- One link of a small robot's track. Eighteen make a track; eight closed round a wheel also serve as a trailer's tyre, which should roll as evenly as possible.
- Links join end to end on 1.75 mm pins, at a working pitch of 13 mm under pull.
- Wheel: eight flats, 13.64 mm from the axis. On each flat stands a pyramid tooth, 6 mm along the track, 6.9 across it and 2.3 high.
- On the outer side, the wheel's guide flange starts 8.6 mm from the tooth's middle.
- Neighbouring links fold by 45 degrees round the wheel.
- Greatest pull: 7 N, with a motor stalled.
- Runs on wooden tables.
- 1,360 a year, so each must be cheap and quick to fit.

With 1,360 to make, one shape has to do for track and tyre. The link is 17 mm wide and 4 mm thick, with one 5.4 mm knuckle at one end and a 6 mm fork at the other. It is printed solid in PLA on its inner face, so the pull runs along the layers. At the middle knuckle, 7 N over 5.4 x 2.1 mm is 0.6 MPa.

One 1.9 mm drill clears all the knuckles in a jig. The holes are 12.85 mm apart, because the pins' play adds 0.15 under pull and brings the pitch to 13.

A diamond window, 7.6 x 6.6 mm, takes the tooth with about 0.2 mm to spare on each face. The tread ridge is 1.3 mm high: round a wheel its top then lies 19 mm from the axis, as the knuckles do, so a tyre touches down on both in turn.

The part in build123d (millimetres):

```python
"""Track link. x across, y from the forked end to the middle knuckle, z outward."""

from build123d import *

SIDES = (1, -1)
LEAD_IN = 0.4
PITCH = 13
LINK_W = 17
LINK_T = 4
KNUCKLE_W = 5.4  # the middle knuckle
KNUCKLE_GAP = 0.3
TREAD_H = 1.3  # on a wheel, ridges and knuckles then lie on one circle, and a tyre rolls smoothly
RIDGE_W, RIDGE_L = 12, 3  # the flat on top of the tread
WINDOW_W, WINDOW_L = 7.6, 6.6  # diagonals of the diamond that takes a wheel's tooth
PIN_D = 1.75
PIN_HOLE, PIN_MOUTH = 1.9, 0.25  # one drill for all knuckles; the chamfer at each mouth
HOLES_APART = PITCH - (PIN_HOLE - PIN_D)  # closer by the pins' play, so that a pulled track has the wheels' pitch


def diamond(wide, long):
    return (wide / 2, 0), (0, long / 2), (-wide / 2, 0), (0, -long / 2)


def drilled(d, length, mouth=LEAD_IN):
    """A hole along x through that length, with a lead-in at both ends."""
    r, end = d / 2, length / 2
    with BuildPart() as hole:
        with BuildSketch():
            side = [(end - mouth, r), (end, r + mouth), (end, 0)]
            Polygon(*side, *[(-x, y) for x, y in reversed(side)], align=None)
        revolve(axis=Axis.X)
    return hole.part


shoulder, nose = PITCH / 2 - LINK_T / 2 - KNUCKLE_GAP, (PITCH + LINK_T) / 2
fork = KNUCKLE_W + 2 * KNUCKLE_GAP
cheek_hole, middle_hole = drilled(PIN_HOLE, (LINK_W - fork) / 2, PIN_MOUTH), drilled(PIN_HOLE, KNUCKLE_W, PIN_MOUTH)
with BuildPart() as link:
    with BuildSketch(Plane.YZ):
        SlotCenterToCenter(PITCH, LINK_T)
    extrude(amount=LINK_W / 2, both=True)
    with BuildSketch(Plane.XY.offset(LINK_T / 2)):
        Rectangle(LINK_W, 2 * shoulder)
    with BuildSketch(Plane.XY.offset(LINK_T / 2 + TREAD_H)):
        Rectangle(RIDGE_W, RIDGE_L)
    loft(ruled=True)
    with BuildSketch():
        Polygon(*diamond(WINDOW_W, WINDOW_L))
        with Locations((0, -shoulder)):
            Rectangle(fork, PITCH, align=(Align.CENTER, Align.MAX))
        with Locations(*[(s * (KNUCKLE_W + LINK_W) / 2, shoulder) for s in SIDES]):
            Rectangle(LINK_W, PITCH, align=(Align.CENTER, Align.MIN))
        with Locations(*[(s * wide / 2, y) for s in SIDES for wide, y in ((fork, -nose), (KNUCKLE_W, nose))]):  # lead-ins of fork and knuckle
            RegularPolygon(LEAD_IN, 4)
    extrude(amount=LINK_T + TREAD_H, both=True, mode=Mode.SUBTRACT)
    with Locations(*[(s * (LINK_W + fork) / 4, -HOLES_APART / 2) for s in SIDES]):
        add(cheek_hole, mode=Mode.SUBTRACT)
    with Locations((0, HOLES_APART / 2)):
        add(middle_hole, mode=Mode.SUBTRACT)

result = link.part
```
